Everything in a robot's 2.3 kg head hangs on this deck. Millimetres from the neck's axis, the robot's left and forward positive. Below: neck brackets, M3 (±9, ±11); mouth drive, 2.9 mm screws (−26, 56 and 80), with screwdriver access at (±5.5, 90); and a bowl centred at (0, 25), inner radius 133, flat inside at 125 forward. Its 3.5 mm screws lie at radius 122, 23° ahead of and 50° behind each side. It drops off with 6 mm thick ears reaching in to radius 122, 10° behind each side. Eye servos, 23 × 12, rise from below at (±87, 66), M2 screws 8.6 ahead and 19.2 behind, 20 × 6 horns crosswise. Above: nose, 3.5 mm screw (0, 114); eye posts, M3 (±67, −31), (±107, −31), (±51, 6). An 84 × 46 board at (0, −58) lifts out upward under a lid, M3 at ±49. Leads pass at (±87, 32 and −7). Five a year.

Nearly every neighbour needs a hole in one level plane, so this is a flat sheet: 3 mm aluminium, laser-cut, then drilled and tapped in a jig and painted. Three millimetres give M3 six turns of thread, so the eye posts and the lid need no nuts.

The outline is a disc of 131 mm radius about the bowl's centre, cut straight 123 mm forward. It clears the bowl by about 2 mm all round. Two notches, 9 mm wide and cut in to radius 121, let the ears pass when the bowl is lowered.

Each servo window has a 22 × 7 mm cross slot, so the servo goes in from below with its horn already fitted. An 88 × 50 mm opening lets the circuit board out. Leads pass through 12 mm holes with grommets, and two 5.5 mm holes give a screwdriver its way to the lips.

CAD program (CadQuery, mm):

```python
"""Face plate. Its notches let the bowl come off with the ears on it.
x runs to the robot's left and y to its rear, so what lies forward has a negative y; z is the height above the floor."""

import math
import cadquery as cq

CLEAR = {2: 2.4, 2.2: 2.6, 2.5: 2.9, 2.9: 3.3, 3: 3.4, 3.5: 4, 4: 4.5, 5: 5.5, 6: 6.6, 8: 9, 10: 11}  # clearance holes
SHEET = 3
BOWL_Y = -25
EYE_X = 87
EYE_Y = -66
EAR_SWEEP = 10
STALK_Y = 73
DECK_Z = 1612
DECK_R = 131
DECK_FRONT = -123
BRACKET_SCREWS = (9, 11)
BOWL_LUGS, BOWL_LUG_R = (-23, 50, 130, 203), 122
MICRO_W = 12.2
MICRO_BODY = (-16.7, 6.1)
MICRO_EARS = (-19.2, 8.6)
HORN = (20, 6)
STALK_FEET = [(-20, 97), (20, 97), (-36, 60)]
LIP_SCREWS, STEM_SCREWS, NOSE_STEM = [(-26, -80), (-26, -56)], [(-5.5, -90), (5.5, -90)], (12, -114)
SERVO_BOARD = (84, 46)
SERVO_BOARD_Y = 58
DECK_LEADS = (12, 34)
BOARD_LID_SCREW_X = 49
EAR_NOTCH = (121, 9)


def sin(angle):
    return math.sin(math.radians(angle))


def cos(angle):
    return math.cos(math.radians(angle))


def corners(u, v):
    return [(a * u, b * v) for a in (-1, 1) for b in (-1, 1)]


def rounded_block(length, width, radius):
    """A block as thick as the sheet, with rounded corners."""
    return (
        cq.Workplane("XY", origin=(0, 0, DECK_Z))
        .box(length, width, SHEET, centered=(True, True, False))
        .edges("|Z")
        .fillet(radius)
    )


BOWL_LUG_HOLES = [(BOWL_LUG_R * cos(angle), BOWL_Y + BOWL_LUG_R * sin(angle)) for angle in BOWL_LUGS]
BOARD_LID_HOLES = [(s * BOARD_LID_SCREW_X, SERVO_BOARD_Y) for s in (-1, 1)]
EAR_ANGLES = (EAR_SWEEP, 180 - EAR_SWEEP)

front_x = math.sqrt(DECK_R**2 - (DECK_FRONT - BOWL_Y) ** 2)
plate = (
    cq.Workplane("XY", origin=(0, 0, DECK_Z))
    .moveTo(front_x, DECK_FRONT)
    .threePointArc((0, BOWL_Y + DECK_R), (-front_x, DECK_FRONT))
    .close()
    .extrude(SHEET)
    .edges("|Z")
    .fillet(20)
)

# windows for the micro servos' cases, their horns and the leads
plate = (
    plate.pushPoints([(x, EYE_Y - sum(MICRO_BODY) / 2) for x in (-EYE_X, EYE_X)])
    .rect(MICRO_W + 0.5, MICRO_BODY[1] - MICRO_BODY[0] + 0.4)
    .cutBlind(SHEET)
    .pushPoints([(x, EYE_Y) for x in (-EYE_X, EYE_X)])
    .slot2D(HORN[0] + 2, HORN[1] + 1)
    .cutBlind(SHEET)
    .pushPoints([(x, EYE_Y + y) for x in (-EYE_X, EYE_X) for y in (STALK_Y, DECK_LEADS[1])])
    .circle(DECK_LEADS[0] / 2)
    .cutBlind(SHEET)
)

plate = plate.cut(rounded_block(SERVO_BOARD[0] + 4, SERVO_BOARD[1] + 4, 3).translate((0, SERVO_BOARD_Y, 0)))
for angle in EAR_ANGLES:
    plate = plate.cut(
        rounded_block(2 * (DECK_R - EAR_NOTCH[0]), EAR_NOTCH[1], 2)
        .translate((DECK_R, 0, 0))
        .rotate((0, 0, 0), (0, 0, 1), angle)
        .translate((0, BOWL_Y, 0))
    )

for d, points in (
    (2, [(x, EYE_Y - ear) for x in (-EYE_X, EYE_X) for ear in MICRO_EARS]),
    (3, [(s * (EYE_X + u), EYE_Y + v) for s in (-1, 1) for u, v in STALK_FEET] + BOARD_LID_HOLES),
    (CLEAR[3], corners(*BRACKET_SCREWS)),
    (CLEAR[3.5], BOWL_LUG_HOLES + [(0, NOSE_STEM[1])]),
    (CLEAR[2.9], LIP_SCREWS),
    (5.5, STEM_SCREWS),  # the way of the screws that hold the lips
):
    plate = plate.pushPoints(points).circle(d / 2).cutBlind(SHEET)

result = plate
```
